- Sits on a boring spindle ahead of its first bearing, passes the clamping force on to the inner ring and throws coolant outward. 200 needed yearly.
- Datum: x back from the housing's front face.
- Spindle: 80 journal, with a shoulder at x −6 that is 92 across.
- First bearing at x 8: inner ring 94 outside, standing outer ring 112 inside.
- Fixed cap around it: bore 112; web face at x −7; in that face a groove from 100 to 112 diameter that runs forward to x −11; a catch groove, 118 across, from x −6.5 to −3.5.
- Clearance to fixed parts: 0.5 radial, 1 axial.
- 6,000 rpm; 5 kN of cutting thrust passes through it, besides the nut's clamping force.
- Wet with coolant that has passed the first seal.

This ring is a spacer and a seal in one, and any error in its end faces would bend the spindle. It is turned from C45 tube, and the bore and both clamping faces are ground. The bore of 80.04 slides over the journal.

The clamped length is 14, from the shoulder to the bearing. A lip 4 long, 101 inside and 111 outside, reaches forward into the cap's groove with 0.5 on either side and 1 at its end. Coolant has to turn round the lip, and is then flung into the catch groove.

At the back the 111 body stops 1 short, and only a 94 hub touches the inner ring, so nothing rubs on the outer ring. On the shoulder, 5 kN of thrust over about 1,600 mm² is 3 MPa. The nut's clamping force comes on top: even 50 kN of it would bring the total to only 34 MPa, and C45 yields at about 300, so plain C45 is enough.

The part in build123d (millimetres):

```python
"""Labyrinth ring. Its z runs back from the lip's front end, which lies at x = -10 from the housing's front face."""

from build123d import *

FRONT_BORE = 80
FRONT_HUB = 94
FRONT_LAND = 112
SPIGOT_L = 8
FIT = 0.04
GAP, END_GAP = 0.5, 1  # between turning and standing faces: radial, axial
COLLAR_X = -6
LIP_D, LIP_L = 101, 4  # labyrinth lip
BASE = (Align.CENTER, Align.CENTER, Align.MIN)
FLIP = Rot(180, 0, 0)
RING_D, RING_BORE, RING_W = FRONT_LAND - 2 * GAP, FRONT_BORE + FIT, LIP_L + SPIGOT_L - COLLAR_X

with BuildPart() as ring:
    Cylinder(RING_D / 2, RING_W - END_GAP, align=BASE)
    Cylinder(FRONT_HUB / 2, RING_W, align=BASE)
    with Locations(FLIP):
        CounterBoreHole(RING_BORE / 2, LIP_D / 2, LIP_L)

result = ring.part
```
